- Needed: 80,000 a year, four for each motor.
- It holds a plastic encoder cover on a die-cast aluminium housing and squeezes the gasket between them.
- Datum: the housing's face. A flat washer and a spring washer lie on the cover, and the seat for the head is at 39.6 mm.
- Thread in the housing: M2.5, 6.5 mm of full thread, blind.
- The cover's hole tapers from 3.7 mm at the housing to 2.9 mm at the head.
- The flat washer is 6 mm across, the spring washer 5.1 mm.
- Pull: about 300 N.
- Visible from outside, indoor factory air, up to 110 °C. The cover is opened for service with a hand screwdriver.

The length comes from the stack. At 45 mm under the head, 5.4 mm enters the housing, about twice the thread's diameter, which suits cast aluminium. That leaves 1.1 mm before the end of the full thread, so the screw can't bottom before it clamps.

The pull is small: 300 N on a 3.4 mm² thread section is 88 MPa. Soft C10C carries that without heat treatment and flows well in the header. The thread is rolled over the last 10 mm only; the rest just passes through the cover.

A pan head, 5 mm across and 2.1 mm high, matches the spring washer and has a rounded top. Its cross recess takes a common screwdriver. Nickel plating protects the head where it shows.

The part in CadQuery (millimetres):

```python
"""Cover screw. The head's underside lies on z = 0 and the shank points to -z; the housing's face is at z = -39.6."""

import cadquery as cq


def half_section(*points):
    """The section of a turned shape from (radius, z) points."""
    return cq.Workplane("XZ").polyline(points).close()


PAN_HEADS = {2: (4, 1.6), 2.5: (5, 2.1)}  # ISO 7045: diameter, height
SOCKET_DEEP, CROSS_W, CROWN = 0.55, 0.24, 0.55  # as shares of the head's height, the thread's size and the head's height


def shank(size, length, top=0.0):
    return [(0, -length), (0.38 * size, -length), (size / 2, 0.12 * size - length), (size / 2, top)]


COVER_SCREW_L = 45
size = 2.5
length = COVER_SCREW_L

head, high = PAN_HEADS[size]
screw = (
    half_section(*shank(size, length), (head / 2, 0), (head / 2, high), (0, high))
    .revolve(360, (0, 0, 0), (0, 1, 0))
    .faces(">Z")
    .edges()
    .fillet(CROWN * high)
)

cross = cq.Sketch().rect(size, CROSS_W * size).rect(CROSS_W * size, size).clean()
socket = cq.Workplane("XY", origin=(0, 0, high)).placeSketch(cross).extrude(-SOCKET_DEEP * high)

result = screw.cut(socket)
```
